Each of three joints in a camera head has a cable tube inside a spinning rotor. One small piece must hold the bearing between them and carry the motor's magnetic code disc. Datum: the end face of the rotor's hub, z outward.

- Hub: bore 35 mm. Screw heads fill it up to z −4.85, and the piece has to come out again to reach them.
- Bearing: 26 mm outside, 17 mm bore, 5 mm wide, from z −4.5 to 0.5.
- Code disc: 34 mm outside, 19 mm bore, 2.5 mm thick, from z 1 to 3.5.
- The rotor, 40 to 49.8 mm in diameter, ends at z 1. A circuit board lies at z 5.
- Speed 1500 rpm; the bearing only centres the tube.
- 90 a year, for a dry enclosed space.

Bearing and disc must both run true to the hub, so I turn one cup from 6061-T6 with all its seats about one axis.

The spigot is 35.02 mm for a light press in the hub and 4.5 mm long, which stops just short of the screw heads. The bearing is pressed in a bore of 25.99 mm from below, and the disc is bonded in a 34.05 mm pocket from above. Their given places leave only 0.5 mm of metal between them. That is enough for a shoulder, since the bearing carries no thrust.

A pressed cup needs something to pull on. Above the hub I neck it to 38 mm and add a lip of 44 mm, 1.5 mm thick. A thin puller fits in the 1 mm between rotor and lip. The lip ends flush with the disc at z 3.5, 1.5 mm clear of the board.

The part in CadQuery (millimetres):

```python
"""Bearing cup. The end face of the rotor's hub, z 0 in the brief, lies at z 66 here."""

import cadquery as cq

LEAD_IN = 0.5
BOND = 0.05
HUB_SHOULDER_D = 44
CUP_D, CUP_PRESS, CUP_BORE, CUP_NECK_D, CUP_LIP_T = 35, 0.02, 23.5, 38, 1.5  # the bearing cup is drawn by its lip, with the motor's code disc on it, to reach the rotor hub's screws
BEARING_D = 26
BEARING_W = 5
BEARING_Z = 61.5
BEARING_PRESS = 0.01
CODE_D = 34
CODE_T = 2.5
MOTOR_CODE_Z = 67


def turned(corners):
    """Revolves corners (diameter, z) about the z axis."""
    return (
        cq.Workplane("XZ")
        .polyline([(d / 2, z) for d, z in corners])
        .close()
        .revolve(360, (0, 0, 0), (0, 1, 0))
    )


neck, end, shoulder = MOTOR_CODE_Z - 1, MOTOR_CODE_Z + CODE_T, BEARING_Z + BEARING_W
spigot, disc, bearing = CUP_D + CUP_PRESS, CODE_D + BOND, BEARING_D - BEARING_PRESS
cup = turned([(bearing + 2 * LEAD_IN, BEARING_Z), (spigot - 2 * LEAD_IN, BEARING_Z), (spigot, BEARING_Z + LEAD_IN), (spigot, neck), (CUP_NECK_D, neck), (CUP_NECK_D, end - CUP_LIP_T),
              (HUB_SHOULDER_D, end - CUP_LIP_T), (HUB_SHOULDER_D, end), (disc + 2 * LEAD_IN, end), (disc, end - LEAD_IN), (disc, MOTOR_CODE_Z), (CUP_BORE, MOTOR_CODE_Z),
              (CUP_BORE, shoulder), (bearing, shoulder), (bearing, BEARING_Z + LEAD_IN)])

result = cup
```
